A clean bench's filter is changed through an opening in the rear, which a flat panel then closes on soft foam tape. Above and below, the tape already has a steel lip to press on. At the left and right ends there is only the bare side wall. Provide the missing rim; one design must serve both ends.

Datum is the side wall's inner face, in the plane of the lips' rear faces. The walls are mild steel, 1,300 mm apart. The lips are 1.2 thick and leave 528 between them. At each end the tape covers the stretch from 1 to 15 mm off the wall. The panel carries a rib that reaches inward, 20 off the wall. The filter, 1,260 long, passes centrally.

Pressure inside reaches 250 Pa, and air must not escape. The rim takes only the push of the tape. Annual quantity 1,200.

What the tape needs is a flat face, level with the two lips and about as wide as itself. A bare strip would have to be welded on by its 1.2 mm edge, and would be hard to hold square. So the part is an angle: one leg lies on the wall for welding, the other faces the rear.

Both legs are 15 mm wide, and the rear one ends with the tape. It leaves 1,300 - 30 = 1,270 mm between the two ends, so the 1,260 mm filter passes with 5 mm on each side, and the panel's rib clears it by 5 mm too. 

The length is 527 mm. The whole distance between the lips, 528 mm, would leave no play, and a piece slightly long would not go in; 1 mm less gives 0.5 mm at each end.

The steel alone would not be airtight. The leg is only stitch-welded to the wall, so air could pass behind it and come out at the rounded bend, beyond the tape. After coating, a bead of silicone sealant therefore runs round the wall leg's free edges and fills both corner joints, flush with the rear face. Turned over, the same piece fits the other end.

Laser-cut 1.2 mm DC01 with one bend matches the lips' thickness and welds to the wall. It is powder coated with the cabinet.

The model, in build123d:

```python
"""Jamb, drawn lying down: x = 0 is the wall's inner face, z = 0 the plane of the lips' rear faces, with z to the rear. Its length runs along y, from the middle. Once coated, it is sealed to the wall and the lips with silicone."""

from itertools import pairwise
from build123d import *

BASE = 665
CEILING = 1246
T = 1.2
LIP, JAMB = 26, 15  # the rim that the rear panel closes on
PANEL_H = CEILING - BASE - 1
PLAY = 1  # between the lips, half of it at each end


def beside(points, d):
    """The line through the points, moved d to its left."""
    p = [Vector(q) for q in points]
    left = [(b - a).normalized().rotate(Axis.Z, 90) for a, b in pairwise(p)]
    return [q + (u + v) * d / (1 + u.dot(v)) for q, u, v in zip(p, left[:1] + left, left + left[-1:])]


points = [(0, -JAMB), (0, 0), (-JAMB, 0)]
length = PANEL_H - 2 * LIP - PLAY
plane = Plane.XZ
t = T
radii = None

with BuildPart() as sheet:
    with BuildSketch(plane):
        with BuildLine():
            FilletPolyline(beside(points, t / 2), radius=[r + t / 2 for r in radii or [t] * (len(points) - 2)])
        trace(line_width=t)
    extrude(amount=length / 2, both=True)

result = sheet.part
```
